- Where it sits: on the pin that anchors a 15 kN linear actuator between two steel side plates, one spacer on each side of the actuator's eye.
- Datum: the middle of the eye. The plates' inner faces lie 40 mm either side; the eye is 30 mm wide and must swivel freely.
- Pin: 42CrMo4, 20 mm in diameter less 0.08 mm of play, through 20 mm reamed holes in both 10 mm plates. It slides out for service.
- Plates: at the pin they are strips 56 mm high, free for 490 mm from where they are welded to the boom.
- Job: keep the eye central and support the pin close to it. Each side takes 7.5 kN, in either direction.
- Room round the pin: a radius of 23 mm, up to the plate's edge.
- Outdoor machine; 240 a year.

Left alone, the pin would bend over the whole 80 mm gap: 7,500 N × 37.5 mm / 776 mm³ = 362 MPa. A sleeve fixed to each plate stiffens the pin up to the eye, but removes less than a tenth of that, as it passes the moment on to a slender plate. The pin leans by about 0.003 rad at the plates, and a plate then holds back at most 0.003 × 4 × 210,000 × 4,667 / 490 = 24,000 N mm, of 281,000. So the pin itself must stand nearly the full 362 MPa. It has to be quenched and tempered: 42CrMo4 then yields at 750 MPa in this size, 2.1 times as much.

It is turned from S235 bar, which welds easily to the plate. The bore is reamed to 20 mm in line with the plates after welding, so the pin bears along its whole length and still slides out.

The length is 24.5 mm, which leaves 0.5 mm on each side of the eye for swivelling.

The outside diameter of 28 mm gives a 4 mm wall. Even if the sleeve alone carried 7.5 kN at its free end, its root would see 7,500 × 24.5 / 1,594 = 115 MPa. It also leaves 9 mm to the plate's edge for the weld. Small chamfers at both mouths lead the pin in.

CAD program (build123d, mm):

```python
"""Tilt eye spacer. The origin is on the pin's axis at the plate's inner face, 40 mm from the middle of the eye; z runs toward the eye."""

import math
from build123d import *

BOOM_W = 80
FORK_S = BOOM_W / 2
MEDIUM_PIN_D = 20
EYE_W = 30
SPACER_L = FORK_S - EYE_W / 2 - 0.5


def outline(*corners):
    """A sketch through corners (x, y), each rounded if it has a radius as third size."""
    edges, ends = [], []
    for before, corner, after in zip((corners[-1], *corners), corners, (*corners[1:], corners[0])):
        at = Vector(*corner[:2])
        if len(corner) < 3:
            ends.append((at, at))
            continue
        back, on = (Vector(*before[:2]) - at).normalized(), (Vector(*after[:2]) - at).normalized()
        half = math.acos(back.dot(on)) / 2
        ends.append((at + back * corner[2] / math.tan(half), at + on * corner[2] / math.tan(half)))
        edges.append(Edge.make_three_point_arc(ends[-1][0], at + (back + on).normalized() * corner[2] * (1 / math.sin(half) - 1), ends[-1][1]))
    edges += [Edge.make_line(a[1], b[0]) for a, b in zip(ends, ends[1:] + ends[:1]) if (a[1] - b[0]).length > 1e-6]
    face = Face(Wire(edges))
    return Sketch([face if face.normal_at().Z > 0 else -face])


def lathe(*corners, at=Location(), mode=Mode.ADD):
    """Revolves a half section of corners (radius, z) about z."""
    revolve(at * (Plane.XZ * outline(*corners)), Axis(at), mode=mode)


def sleeve(bore, d, z0, z1, lead=0.5, edge=0.5):
    """A turned ring with a lead-in at both mouths."""
    a, b = bore / 2, d / 2
    lathe((a + lead, z0), (b - edge, z0), (b, z0 + edge), (b, z1 - edge), (b - edge, z1), (a + lead, z1), (a, z1 - lead), (a, z0 + lead))


pin = MEDIUM_PIN_D

with BuildPart() as spacer:
    sleeve(pin, pin + 8, 0, SPACER_L)

result = spacer.part
```
